I need the rod that links a drone's wing servo to the horn of its elevon. There are two in each aircraft, so 600 a year.

The ball centres are 176 mm apart. At each end is a bought M2 ball link. Its thread is 8 mm deep and opens 14 mm from the ball's centre. A lock nut, 1.6 mm thick, goes on at the servo end. A carbon sleeve, 3 mm outside, 2.05 mm bore and 136 mm long, will be glued on, starting at the horn's link.

The servo stalls at 0.61 N m on a 12 mm arm, and the rod has to push as well as pull. It lies in the open above the wing, in rain and wet grass. The fitter must be able to trim its length a little.

With its arm upright the stalled servo pushes with 0.61 / 0.012 = 51 N, and near full throw with about 60 N. In tension that is nothing for a 2 mm rod. In compression, a bare 2 mm steel rod over 176 mm buckles at π² × 193,000 × 0.785 / 176² = 48 N, too soon. The sleeve supplies the missing stiffness, so I can keep plain 2 mm wire that takes the M2 thread directly, and nothing has to be turned down.

The length is 162 mm. That puts 7 mm of rod into each link and leaves 1 mm at the bottom of each thread. The fitter trims at the servo end, where the sleeve stops short of the link. Both ends are threaded for 10 mm, enough for the link and the lock nut.

Stainless 304 stands the wet without plating, which a thread would wear off. The wire is cut to length, chamfered 0.3 mm at both ends to start the die, and threaded.

The part in FreeCAD (millimetres):

```python
"""Elevon pushrod."""

import FreeCAD as App
import Part
from FreeCAD import Vector

HINGE_Z = 48
SERVO_AT = (203, 147, 65.5)
WING_SERVO = (32, 30, 10)
SERVO_OFFSET = 5
ARM, ARM_FACE, BALL_OFF = 12, 4.5, 4  # radius of the arm, its outer face from the case, the ball's middle from that face
LINK_L = 14
LINK_THREAD = 8
PUSHROD_D = 2
SERVO_X, SERVO_Y, SERVO_Z = SERVO_AT[0] + WING_SERVO[0] / 2, SERVO_AT[1] - SERVO_OFFSET, SERVO_AT[2] - WING_SERVO[2] / 2
LINK_X = SERVO_X + ARM_FACE + BALL_OFF
HORN = 20
HORN_Y = 333
HORN_REACH = 15
WING_BALLS = (Vector(LINK_X, SERVO_Y, SERVO_Z + ARM), Vector(LINK_X, HORN_Y - HORN_REACH, HINGE_Z + HORN))
ROD_END = LINK_L - LINK_THREAD + 1  # from a ball's middle to the end of the rod


def pushrod_length(balls):
    return round((balls[1] - balls[0]).Length - 2 * ROD_END)


d = PUSHROD_D
length = pushrod_length(WING_BALLS)
bore = 0.0
lead_in = 0.3

piece = Part.makeCylinder(d / 2, length)
if lead_in:
    piece = piece.makeChamfer(lead_in, [e for e in piece.Edges if isinstance(e.Curve, Part.Circle)])
if bore:
    piece = piece.cut(Part.makeCylinder(bore / 2, length))

result = piece
Part.show(result)
```
